Design the swinging finger of an air gripper. Sizes are from its pivot, a fixed 3 mm dowel, with x outward and z up, jaws open.

- It swings 20.5 degrees in a slot 8.15 mm wide.
- A 13 mm piston, its axis at z = 15, pushes outward with up to 106 N. Its flat end stands at x = 3 and travels 6 mm.
- Open stop: the slot's floor, x = 3.5, from z = 25 down to 7. Closed stop: a wall at x = -3, from z = -5.5 down to -11, with a 6.5 mm hole at z = -7 for the spring. Between the two, a pocket 3.5 mm deep behind the pivot, to x = -3.5, leaves the finger room.
- A 5.8 mm spring pushes outward with 18 to 26 N at z = -7, its end at x = 3.3. It stays level while the finger tilts.
- A rubber pad, 20 x 26.5 mm, has its back at x = 11.2 and its lower edge at z = -48. Its four 2.4 mm studs, on 10.5 x 13.5 mm, have 3.3 mm bulbs that catch behind 3.5 mm of metal.
- The tip sees 41 N of grip and knocks of 100 N.

Two go in each gripper, so 3,000 a year. Weight matters.

The knock decides the metal. At the neck above the pad, about 3.6 x 8.2 mm, 100 N gives 2,780 / 17.6 = 158 MPa. An outward knock on the open finger also presses its tail on the slot's floor, at about z = 21.5. The waist at z = 8.5, about 3.5 x 8 mm, then carries 4,700 x 13 / 21.5 = 2,840 N mm, and 2,840 / 16.3 = 174 MPa is the most in the finger. Aluminium 7075-T6 yields at about 500 MPa and keeps the finger light. It is milled from flat bar.

The arm is 8 mm thick and cranks outward to a 3.5 mm jaw plate. A nose of 2.5 mm radius meets the piston at z = 18. As the finger closes, the contact sinks to z = 14.9, level with the piston's axis, just when the piston is furthest out. The edge below the nose slopes away by more than the swing, and the tail above it leans clear as the finger closes, so nothing else touches the piston.

The spring sits in a 6.35 mm ball-ended seat, which bears on its end coil at any tilt. The seat's mouth fans out by the swing to clear the other coils. A sloped flat under the pivot lies on the wall when closed. The pivot is reamed to 3.03 mm to run greased. The stud holes are 2.5 mm, chamfered to lead the bulbs in.

The part in FreeCAD (millimetres):

```python
"""Finger."""

import FreeCAD as App
import Part
from FreeCAD import Vector
from math import cos, radians, sin, tan

PIVOT_PITCH = 21
PIN_CHAMFER = 0.3
SLOT_FLOOR = 14  # from the middle of the gripper, between its two pivots; the tail rests here when open
SWING = 20.5  # degrees from open to the hard stop
ARM_T = 8
ARM_CHAMFER = 0.3  # leads the arm into its slot
ARM_CHAMFER_END = -15
PIVOT_D = 3.03  # reamed: runs greased on the dowel
BOSS_R = 3
BOSS_SLOPE = 30  # degrees
TAIL_L = 22.5
TAIL_TIP = 0.8
TAIL_TIP_R = 0.4
NOSE_X = 3  # the nose reaches into the cylinder's mouth when the finger is open
NOSE_Z = 18
NOSE_R = 2.5  # slides on the piston's flat end, bearing across its whole width
NOSE_UPPER = 20  # degrees from upright
NOSE_LOWER = 25  # degrees from upright: more than the swing, so that only the nose meets the piston
RELIEF_X = 5.6
RELIEF_R = 4.2
BACK_X = 9.1
BACK_Z = 11.5
BACK_R = 16
CRANK_Z = -8.2
CRANK_R = 7
SHOULDER_Z = -16
SHOULDER_R = 7
STOP_Z = -9.3  # the flat above this lies on the stop wall when the finger is closed
KNEE_X = 2.1
KNEE_Z = -12.7
KNEE_R = 1.5
THROAT_Z = -17.6
THROAT_R = 4.2
JAW_X = 11.2  # the face that carries the pad
JAW_T = 3.5
JAW_W = 20
JAW_L = 26.5
JAW_CORNER_R = 1
JAW_ROOT_R = 3
FINGER_L = 48
SPRING_ARM = 7  # below the pivot
CUP_D = 6.35  # ball-ended seat: bears the spring all round at any angle
CUP_X = 2  # the ball's centre, outward of the pivot: makes room for a long spring
STUD_PITCH_Z = 13.5
STUD_PITCH_Y = 10.5
STUD_HOLE_D = 2.5
STUD_CHAMFER = 0.4  # leads the bulb into the hole
PIN_D = 3  # ISO 8734, m6
PIVOT_X = PIVOT_PITCH / 2
TAIL_X = SLOT_FLOOR - PIVOT_X
JAW_Z = JAW_L / 2 - FINGER_L


def rounded_outline(corners):
    """A face through corners (x, y, radius); a radius of 0 leaves the corner sharp."""
    points = [Vector(x, y, 0) for x, y, radius in corners]
    bends = []
    for i, (x, y, radius) in enumerate(corners):
        before = (points[i - 1] - points[i]).normalize()
        after = (points[(i + 1) % len(points)] - points[i]).normalize()
        half = before.getAngle(after) / 2
        setback = radius / tan(half)
        middle = points[i] + (before + after).normalize() * (radius / sin(half) - radius)
        bends.append((points[i] + before * setback, middle, points[i] + after * setback, radius))
    edges = []
    for i, (start, middle, end, radius) in enumerate(bends):
        if radius:
            edges.append(Part.Arc(start, middle, end).toShape())
        edges.append(Part.LineSegment(end, bends[(i + 1) % len(bends)][0]).toShape())
    return Part.Face(Part.Wire(edges))


def finger_corners():
    """The finger seen from the front, clockwise from the tail's tip: x, z and the corner's radius."""
    swing, boss, upper, lower = radians(SWING), radians(BOSS_SLOPE), radians(NOSE_UPPER), radians(NOSE_LOWER)
    jaw_back = JAW_X + JAW_T
    heel_turn = App.Rotation(Vector(0, 0, 1), (SWING + BOSS_SLOPE - 90) / 2)
    heel = heel_turn.multVec(Vector(-BOSS_R / cos((radians(90) - boss + swing) / 2), 0, 0))
    nose_turn = App.Rotation(Vector(0, 0, 1), (NOSE_LOWER - NOSE_UPPER) / 2)
    nose = Vector(NOSE_X + NOSE_R, NOSE_Z, 0) + nose_turn.multVec(Vector(-NOSE_R / cos((upper + lower) / 2), 0, 0))
    return [
        (TAIL_X, TAIL_L, TAIL_TIP_R),
        (TAIL_X + TAIL_TIP, TAIL_L, TAIL_TIP_R),
        (BACK_X, BACK_Z, BACK_R),
        (BACK_X, CRANK_Z, CRANK_R),
        (jaw_back, SHOULDER_Z, SHOULDER_R),
        (jaw_back, -FINGER_L, 0),
        (JAW_X, -FINGER_L, 0),
        (JAW_X, THROAT_Z, THROAT_R),
        (KNEE_X, KNEE_Z, KNEE_R),
        (-(BOSS_R + STOP_Z * sin(swing)) / cos(swing), STOP_Z, KNEE_R),
        (heel.x, heel.y, BOSS_R),
        (RELIEF_X, BOSS_R / cos(boss) + RELIEF_X * tan(boss), RELIEF_R),
        (RELIEF_X, nose.y - (RELIEF_X - nose.x) / tan(lower), RELIEF_R),
        (nose.x, nose.y, NOSE_R),
        (TAIL_X, nose.y + (TAIL_X - nose.x) / tan(upper), RELIEF_R),
    ]


def finger_plan():
    """The finger seen from outside: the thin arm and the wide jaw plate."""
    root = JAW_L - FINGER_L
    right = [(JAW_W / 2, -FINGER_L, JAW_CORNER_R), (JAW_W / 2, root, JAW_CORNER_R), (ARM_T / 2, root, JAW_ROOT_R), (ARM_T / 2, TAIL_L + 1, 0)]
    return rounded_outline(right + [(-y, z, r) for y, z, r in reversed(right)])


outline = rounded_outline(finger_corners()).rotated(Vector(0, 0, 0), Vector(1, 0, 0), 90)

# The spring's seat: a ball, with a mouth that fans out downward by the swing, so that the coils clear its lip
cup_r = CUP_D / 2
level = Vector(-CUP_D, 0, 0)
tilted = Vector(-CUP_D * cos(radians(SWING)), 0, -CUP_D * sin(radians(SWING)))
half_disc = Part.Face(Part.Wire([
    Part.Arc(Vector(0, -cup_r, 0), Vector(0, 0, cup_r), Vector(0, cup_r, 0)).toShape(),
    Part.LineSegment(Vector(0, cup_r, 0), Vector(0, -cup_r, 0)).toShape(),
]))
ball = half_disc.revolve(Vector(0, 0, 0), Vector(0, 1, 0), 180 - SWING)
mouth_top = half_disc.extrude(level)
mouth_bottom = half_disc.rotated(Vector(0, 0, 0), Vector(0, 1, 0), 180 - SWING).extrude(tilted)
wedge = Part.Face(Part.makePolygon([Vector(0, 0, 0), level, tilted, Vector(0, 0, 0)]))
wedge = wedge.translated(Vector(0, -cup_r, 0)).extrude(Vector(0, CUP_D, 0))
cup = ball.multiFuse([mouth_top, mouth_bottom, wedge])

# The arm with its broken edges, then the jaw
arm = outline.translated(Vector(0, -ARM_T / 2, 0)).extrude(Vector(0, ARM_T, 0))
arm = arm.makeChamfer(ARM_CHAMFER, [e for e in arm.Edges if abs(abs(e.CenterOfMass.y) - ARM_T / 2) < 1e-6])
jaw = outline.translated(Vector(0, -JAW_W, 0)).extrude(Vector(0, 2 * JAW_W, 0))
jaw = jaw.common(Part.makeBox(4 * JAW_W, 4 * JAW_W, FINGER_L, Vector(-2 * JAW_W, -2 * JAW_W, ARM_CHAMFER_END - FINGER_L)))
plan = finger_plan()
plan.Placement = App.Placement(Vector(-JAW_W, 0, 0), App.Rotation(Vector(1, 1, 1), 120))
finger = arm.fuse(jaw).common(plan.extrude(Vector(2 * JAW_W, 0, 0))).removeSplitter()

# Pivot and stud holes
finger = finger.cut(Part.makeCylinder(PIVOT_D / 2, 2 * ARM_T, Vector(0, -ARM_T, 0), Vector(0, 1, 0)))
sink_r = PIN_D / 2 + PIN_CHAMFER
for side in (-1, 1):
    finger = finger.cut(Part.makeCone(sink_r, 0, sink_r, Vector(0, side * ARM_T / 2, 0), Vector(0, -side, 0)))
sink_r = STUD_HOLE_D / 2 + STUD_CHAMFER
for y in (-STUD_PITCH_Y / 2, STUD_PITCH_Y / 2):
    for z in (JAW_Z - STUD_PITCH_Z / 2, JAW_Z + STUD_PITCH_Z / 2):
        finger = finger.cut(Part.makeCylinder(STUD_HOLE_D / 2, JAW_T + 2, Vector(JAW_X - 1, y, z), Vector(1, 0, 0)))
        finger = finger.cut(Part.makeCone(sink_r, 0, sink_r, Vector(JAW_X, y, z), Vector(1, 0, 0)))

# The spring's seat
finger = finger.cut(cup.translated(Vector(CUP_X, 0, -SPRING_ARM)))

result = finger
Part.show(result)
```
